An endless hoisting chain of 19.05 mm pitch returns round a wheel at the foot of a mast. The wheel's fixed axle passes through both mast uprights, and this part holds it at each outer side. 40 a year.

- Datum: the axle's middle position. The axle is 30 mm across and passes through a 50 mm round hole in the upright's wall.
- The upright's front face lies 39 mm in front of the datum, and its corner is rounded to 8 mm.
- The part is welded to the upright's side.
- The axle must move up and down by at least 19 mm in all, set and locked with hand tools from above.
- A collar on the axle bears against the outer face.
- Worst load: 5.4 kN upward on each side, when the drive pushes the carriage onto its lower buffer.

The chain pulls the axle up, so a screw from above can hold it down and tension the chain at once. The part is a 60 x 90 mm plate of 20 mm S235, laser-cut with an upright slot, then drilled and tapped.

The slot is 30.5 mm wide and lets the axle move 20 mm. That takes up 40 mm of chain, so a stretched chain can lose two pitches and still be tensioned.

An M8 thread runs down from the top edge into the slot. About 20 mm of it is left above the slot. At 5.4 kN the screw's stress area, 36.6 mm², sees 148 MPa. The 20 mm thickness leaves steel on both sides of that thread.

The 60 mm width puts the front edge 9 mm behind the upright's face, just clear of the rounded corner, so the plate lies flat for welding.

The model, in OpenSCAD:

```openscad
// Take up. The idler's axle slides in the slot; a screw from above tensions the chain.
//
// The plate is drawn lying down: its top edge looks toward +y, and z = 0 lies on the upright's side.
// The axle's middle position is at x = y = 0.

$fn = 96;

eps = 0.01;
CUT_PLAY = 0.5;
AXLE_D = 30;
TAKE_UP_T = 20;
TENSION_AT = 12;
AXLE_WAY = 50;
PLATE_W = 60;
PLATE_H = 90;
CORNER_R = 4;
SCREW_D = 8;
SCREW_DEPTH = 30;


module rounded_rectangle(w, h, r) {
    offset(r = r)
        square([w - 2 * r, h - 2 * r], center = true);
}


// A slot along y, its length taken between the centres of its ends.
module slot(length, d) {
    hull()
        for (y = [-length / 2, length / 2])
            translate([0, y])
                circle(d = d);
}


module frame() {
    difference() {
        linear_extrude(TAKE_UP_T)
            rounded_rectangle(PLATE_W, PLATE_H, CORNER_R);

        translate([0, 0, -eps])
            linear_extrude(TAKE_UP_T + 2 * eps)
                slot(AXLE_WAY - AXLE_D, AXLE_D + CUT_PLAY);

        // The tension screw's hole, from the top edge into the slot.
        translate([0, PLATE_H / 2 + eps, TENSION_AT])
            rotate([90, 0, 0])
                cylinder(d = SCREW_D, h = SCREW_DEPTH + eps);
    }
}


frame();
```
